Datum: centre of the stamp's housing roof; y rear, z up; mm.

- Covers a card, 45 across and 0.3 thick, that shows the stamp's print. The card must be readable and stay in place.
- Housing, bowed in plan (radius 48.7 at z -14.7): front and rear faces at y ±28.7 at z -14.7, ±27.5 at z -1.4, then sloping in to the roof. Its sides, at x ±25.4, step in to ±23.9 at z -1.6 and slope from z -0.7 to ±23.2 at the roof.
- Recesses to hold on to, x ±6.2: front z -13.7 to -12.1, rear z -3.9 to -2.3.
- Steel shoulders begin at x ±25.5.
- An ink tray leaves to the rear, with its top at z -4.2.
- A crossbar comes down over the middle (y ±9.7) to z 2.7, and to z 1.8 at x ±22.4.
- It is fitted under the crossbar, by hand and without tools, then touched and wiped daily.
- 100,000 a year.

This is a clear cap with a skirt at each end. The rear skirt stops at z -3.9, just above the tray's way, and hooks in first. The front skirt is long enough to spring over the housing and snap into its recess.

Polycarbonate is clear and tough enough for that snap. Taken as a flat strip 1.5 mm thick and 11.4 mm long, bent 0.8 mm, the skirt strains 3 x 1.5 x 0.8 / (2 x 11.4²) = 1.4 %.

The top is 1.3 mm thick. A round recess on its underside holds the card, and a raised disc 0.3 mm high above it keeps 1.2 mm of plastic there. The highest point is z 1.6, so the crossbar passes with 0.2 mm at the disc's edge. The mould is polished and no ribs cross the view. A slot above the rear hook lets the tool form it. The front barb has no slot and stands 0.9 mm in from the skirt, so the tool needs a lifter there.

The part in OpenSCAD (millimetres):

```openscad
// Index window. The rear skirt is short and hooks under the housing; the long front skirt springs over it.
//
// The housing's roof, the brief's datum, is at z = 68 here (HOUSE_Z1); x and y are the same.

$fn = 360;
eps = 0.01;

PLAY = 0.2;  // running clearance
SEAM = 0.1;  // between pieces that stand still
BARB = 0.7;  // height of the snaps' barbs
CLAD_Z1 = 66.5;
CLAD_END = 25.5;
HOUSE_Z0 = 54.3;
HOUSE_Z1 = 68;
HOUSE_R = 50;
STROKE = 40;
PIN_Z = 28.5;
AXLE_Z = PIN_Z + STROKE / 2;
DIE_FACE = 9.4;
PAD_T = 4.5;
CLOTH_T = 0.5;
INKING = 0.3;
PAD_Z = AXLE_Z + DIE_FACE - INKING;
TRAY_T = 1.2;
TRAY_Z1 = PAD_Z + CLOTH_T + PAD_T + TRAY_T;
WINDOW_X = 25.4;
WINDOW_T = 1.3;
LENS_D = 46;
// the window's barbs and the rim of its rear skirt
LEDGE_W = 12;
LEDGE_H = 1.3;
REAR_Z = TRAY_Z1 + 0.3;
WINDOW_EDGE = [[30.2, HOUSE_Z0], [29, 67.3], [26.6, HOUSE_Z1 + WINDOW_T]];
HOUSE_EDGE = [[28.7, HOUSE_Z0 - 1], [27.5, 66.6], [25.5, HOUSE_Z1 + 0.5]];
CARD_D = 45;
CARD_T = 0.3;
CARD_Z = HOUSE_Z1 + SEAM;

// A closed outline from its right half.
function both(points) = concat(
    points,
    [for (i = [len(points) - 1 : -1 : 0]) [-points[i][0], points[i][1]]]
);

// An outline in x and z, extruded along y.
module section_y(points) {
    rotate([90, 0, 0])
        linear_extrude(height = 70, center = true)
            polygon(points);
}

// All that lies behind a front which is bowed in plan; edge is its line (apex, z) from the bottom up.
module bowed(edge, radius) {
    centre = radius - edge[0][0];
    profile = concat(
        [[0, edge[0][1]]],
        [for (p = edge) [centre + p[0], p[1]]],
        [[0, edge[len(edge) - 1][1]]]
    );
    translate([0, centre, 0])
        rotate_extrude()
            polygon(profile);
}

module housing_top(edge, radius) {
    intersection() {
        bowed(edge, radius);
        rotate([0, 0, 180]) bowed(edge, radius);
    }
}

module window_room() {
    edge = [for (p = HOUSE_EDGE) [p[0] + SEAM, p[1]]];
    section = both([
        [WINDOW_X + 1, 0],
        [WINDOW_X + 1, CLAD_Z1 - SEAM],
        [24, CLAD_Z1 - SEAM],
        [24, 67.4],
        [23.4, HOUSE_Z1]
    ]);
    intersection() {
        housing_top(edge, HOUSE_R - WINDOW_T);
        section_y(section);
    }
    // card
    translate([0, 0, HOUSE_Z1 - 1])
        cylinder(r = CARD_D / 2 + PLAY, h = CARD_Z + CARD_T - (HOUSE_Z1 - 1));
}

// The opening that the mould needs above the index window's rear hook.
module hook_window() {
    rear = HOUSE_EDGE[1][0];
    y0 = rear - 1.2;
    y1 = rear + 0.35;
    z0 = REAR_Z + LEDGE_H;
    h = HOUSE_Z1 + 2 - z0;
    draft = h * tan(1);
    upper = [LEDGE_W + 2 * PLAY, y1 - y0];
    lower = [upper[0] - 2 * draft, upper[1] - 2 * draft];
    translate([0, (y0 + y1) / 2, z0])
        linear_extrude(height = h, scale = [upper[0] / lower[0], upper[1] / lower[1]], slices = 1)
            square(lower, center = true);
}

sides = [
    [CLAD_END - PLAY, HOUSE_Z0],
    [CLAD_END - PLAY - 0.15, HOUSE_Z1],
    [WINDOW_X - 1.5, HOUSE_Z1 + WINDOW_T]
];
front = HOUSE_EDGE[0][0] - 0.3;
rear = HOUSE_EDGE[1][0] + 0.1;
top = HOUSE_Z1 + WINDOW_T;

module lens() {
    rotate_extrude()
        polygon([
            [0, top - eps],
            [LENS_D / 2, top - eps],
            [LENS_D / 2, top],
            [LENS_D / 2 - 0.6, top + 0.3],
            [0, top + 0.3]
        ]);
}

module barb(way, y, z) {
    rotate([90, 0, 90])
        linear_extrude(height = LEDGE_W, center = true)
            polygon([
                for (p = [[0.6, 0], [0.1, 0], [-BARB, LEDGE_H - 0.4], [-BARB, LEDGE_H], [0.6, LEDGE_H]])
                    [way * (y + p[0]), z + p[1]]
            ]);
}

module window() {
    difference() {
        intersection() {
            housing_top(WINDOW_EDGE, HOUSE_R);
            section_y(both(sides));
        }
        translate([-35, 0, 0]) cube([70, 35, REAR_Z]);
        window_room();
        hook_window();
    }
    lens();
    barb(-1, front, HOUSE_Z0);
    barb(1, rear, REAR_Z);
}

window();
```
